- Divides the two chambers of a 40 mm air cylinder, drives the rod and closes the braking seal at each end.
- Moves 25 mm between two buffers 39 mm apart.
- Carries a two-way seal, 40 x 32 x 3.25 mm, and a split guide ring, 40 x 37 x 5.6 mm. A sister version adds a ring magnet up to 3 mm wide.
- From each buffer's face outward: the braking seal's 19 mm lip starts at 4.5 mm, with a 22 mm recess behind it that ends at 27.5 mm. Braking should cover about 20 mm of travel.
- Rod: 16 mm, with an O-ring 4 to 6 mm from its end and an M8 thread 19 mm deep. An M8 x 30 socket screw joins them at 15 Nm.
- Rated load 1,257 N pushing, 1,056 N pulling.
- Annual need: 30,000.

Everything here has to run true to one axis, so the piston is turned from 6061-T6 bar. The rim, grooves, front spear and rod seat are cut in one chucking.

The body is 39 - 25 = 14 mm long and 39.4 mm across, so the guide ring touches the barrel and the metal doesn't. A 3 mm groove under that ring is kept for the magnet.

Each spear is 20 mm across and 26 mm long, with its last 3 mm tapered to 18.6 mm to enter the seal gently. It closes the 19 mm lip for the last 20.6 mm of travel.

The rod sits 22 mm deep in the front spear, which covers its O-ring and leaves a 2 mm wall behind the taper. The screw head goes in through the rear spear to a seat 4 mm inside the body. Screw tension of 9.4 kN plus the pull gives at most about 10,400 / 76 = 137 N/mm² under the head, which 6061-T6 carries.

CAD program (build123d, mm):

```python
"""Piston."""

from math import radians, tan
from build123d import *

STROKE = 25
SPIGOT_H = 6
BARREL_L = 55
LEAD_ANGLE = 30
BUFFER_T = 2
PISTON_D, PISTON_EDGE = 39.4, 0.4
PISTON_L = BARREL_L - STROKE - 2 * (SPIGOT_H + BUFFER_T)
SPEAR_D, SPEAR_L, SPEAR_TIP_D, SPEAR_TAPER = 20, 26, 18.6, 3
BAND_Z = 1.5
BAND_W = 5.8
BAND_ROOT_D = 37
MAGNET_W, MAGNET_ROOT_D = 3, 28  # groove under the wear ring for the sensing type's magnet; this plain type has none
MAGNET_Z = BAND_Z + (BAND_W - MAGNET_W) / 2
SEAL_Z = 8.8
SEAL_W = 3.5
SEAL_ROOT_D = 32
ROD_SEAT_Z = 18
ROD_SEAT_LEAD = 0.8
BOLT_SEAT_Z = 4
BOLT_BORE_D = 14
BOLT_HOLE_D = 8.5
ROD_D = 16


def lean(length, angle):
    return length * tan(radians(angle))


def turned(*points):
    """A solid of revolution about z, from (diameter, z) points."""
    with BuildPart() as solid:
        with BuildSketch(Plane.XZ):
            Polygon(*[(d / 2, z) for d, z in points], align=None)
        revolve(axis=Axis.Z)
    return solid.part


def groove(rim, root, z, width):
    return [(rim, z), (root, z), (root, z + width), (rim, z + width)]


def spear(root, way):
    """From the tapered tip to the piston's rim."""
    return [(SPEAR_TIP_D, root + way * SPEAR_L), (SPEAR_D, root + way * (SPEAR_L - SPEAR_TAPER)), (SPEAR_D, root),
            (PISTON_D - 2 * PISTON_EDGE, root), (PISTON_D, root - way * PISTON_EDGE)]


ROD_SEAT = [(ROD_D + 2 * lean(ROD_SEAT_LEAD, LEAD_ANGLE), PISTON_L + SPEAR_L), (ROD_D, PISTON_L + SPEAR_L - ROD_SEAT_LEAD), (ROD_D, ROD_SEAT_Z)]

with BuildPart() as piston:
    add(turned((0, -SPEAR_L), *spear(0, -1), *groove(PISTON_D, BAND_ROOT_D, BAND_Z, BAND_W), *groove(PISTON_D, SEAL_ROOT_D, SEAL_Z, SEAL_W),
               *spear(PISTON_L, 1)[::-1], *ROD_SEAT, (0, ROD_SEAT_Z)))
    add(turned(*groove(PISTON_D, MAGNET_ROOT_D, MAGNET_Z, MAGNET_W)), mode=Mode.SUBTRACT)
    with Locations(Pos(0, 0, -SPEAR_L) * Rot(180, 0, 0)):
        CounterBoreHole(BOLT_HOLE_D / 2, BOLT_BORE_D / 2, SPEAR_L + BOLT_SEAT_Z)

result = piston.part
```
